A sleeve round a pipette's tip cone slides down 6 mm to push off the disposable tip. It is pulled off by hand and autoclaved at 121 °C. Heights are from the cone's end.

- Cone diameters: 5.45 mm at z = 10, 6.8 at 54, 7.8 at 60, 8.3 at 84, 12.2 at 87, 12.8 at 113. A 15 mm hexagon runs from z = 105 to 117.
- The tip's rim is at z = 7, 6.4 to 7.4 across; leave it about 2 mm of clearance. It resists with about 23 N.
- The pusher bears down at z = 116.5, x = 18.3 to 20.5, out to y = ±4.6. Its two prongs fill y = ±3.28 and have ramped barbs, from 1.9 below that level, out to ±4.0.
- The handle's foot at z = 110 leaves room to x = 22.2, y = ±8.2, with its outer corners rounded to 6 mm radius, and 13.5 radius elsewhere.
- It must enter a 14 mm tube up to z = 56.

Make 20,000 a year.

The sleeve follows the cone in four steps, so it stays slim where it enters a tube: about 11 mm across at z = 56. One stepped core moulds it, and PP stands the autoclave.

The end sits at z = 9, 2 mm above the tip. Its bore is 5.8 mm, smaller than the narrowest 6.4 mm collar, so it always lands on the rim. The remaining 4 mm of travel pushes the tip off.

The pusher acts 19.4 mm off the axis, so 23 N tries to tilt the sleeve with 446 N mm. Four inner ribs near the top run on the cone, and the lower end touches it some 90 mm further down. Over that length the side force is only about 5 N.

A lug reaches out to x = 21.8 under the pusher. Its 2 mm plate has a 6.8 x 2.4 mm slot, with a flared mouth to find the prongs. The barbs catch under the plate and slip out when pulled.

CAD program (CadQuery, mm):

```python
"""Ejector sleeve. Four steps; its end clears a seated tip's collar by 2 mm and its bore is under the collar's size.
The part's z = 0 is its own lower end, 9 mm above the cone's end."""

import cadquery as cq

FOOT = 110                      # the foot above the cone's end
DRAFT = 0.6
FRAME_Z = 7
SLEEVE_END, LUG_Z = 9, FRAME_Z - 0.5
SLEEVE_STEPS = [(3.75, 0.5), (4.7, 44.5), (5.6, 47), (6, 61), (7.6, 63), (8, 75), (9.8, 76.5), (10.7, FOOT + LUG_Z - SLEEVE_END)]
SLEEVE_BORE = [(2.9, 0), (3.6, 45), (4.4, 48), (4.7, 62), (6.1, 64), (6.25, 76), (8.4, 78), (9.3, SLEEVE_STEPS[-1][1])]
GUIDE_RIBS, GUIDE_RIB_R, GUIDE_RIB_Z0, GUIDE_RIB_Z1 = 4, 6.4, 75, 94      # they run on the cone
BLADE_X0 = 18.3
BLADE_X1 = 20.5
PRONG_HALF = 3.4
LUG_T = 2
LATCH_LEAD = 0.6
LATCH_LEAD_L = 1.2


def turned(*points):
    """A solid of revolution about z from (radius, height) points."""
    return cq.Workplane("XZ").polyline(points).close().revolve(360, (0, 0, 0), (0, 1, 0))


def d_shape(front, back, half, front_r, back_r):
    """A plan from x = front to back with its own corner radius at each end."""
    plan = cq.Sketch().push([((front + back) / 2, 0)]).rect(back - front, 2 * half).reset()
    for end, radius in (("<X", front_r), (">X", back_r)):
        if radius:
            plan = plan.vertices(end).fillet(radius).reset()
    return plan


def drafted(plan, z0, z1, taper=DRAFT):
    """The plan at z0, narrowing toward z1."""
    plane = cq.Plane(origin=(0, 0, z0), xDir=(1, 0, 0), normal=(0, 0, z1 - z0))
    return cq.Workplane(plane).placeSketch(plan).extrude(abs(z1 - z0), taper=taper)


top = SLEEVE_STEPS[-1][1]
bore = turned((0, 0), *SLEEVE_BORE, (0, top))
rib = drafted(d_shape(GUIDE_RIB_R, 10, 0.6, 0, 0), GUIDE_RIB_Z0, GUIDE_RIB_Z1)
for i in range(GUIDE_RIBS):
    bore = bore.cut(rib.rotate((0, 0, 0), (0, 0, 1), 45 + i * 360 / GUIDE_RIBS))

part = (
    turned((0, 0), (SLEEVE_STEPS[0][0] - 0.25, 0), *SLEEVE_STEPS, (0, top))
    .edges("%CIRCLE")
    .filter(lambda e: 1 < e.Center().z < top - 1)
    .fillet(1)
)
part = part.union(drafted(d_shape(0, BLADE_X1 + 1.3, 7.7, 0, 5.5), top, top - 6))  # the latch lug
part = part.cut(
    drafted(d_shape(0, BLADE_X1 + 3, 6.2, 0, 0), top - 6, top - LUG_T)
    .cut(turned((0, 0), (SLEEVE_STEPS[-1][0] - 0.3, 0), (SLEEVE_STEPS[-1][0] - 0.1, top), (0, top)))
)

# the fork's slot, with a flared mouth
x0, x1, throat = BLADE_X0 - 0.1, BLADE_X1 + 0.1, top - LATCH_LEAD_L
slot = (
    cq.Workplane("XZ")
    .polyline([(x0, top - LUG_T), (x1, top - LUG_T), (x1, throat), (x1 + LATCH_LEAD, top), (x0 - LATCH_LEAD, top), (x0, throat)])
    .close()
    .extrude(PRONG_HALF, both=True)
)

result = part.cut(slot).cut(bore)
```
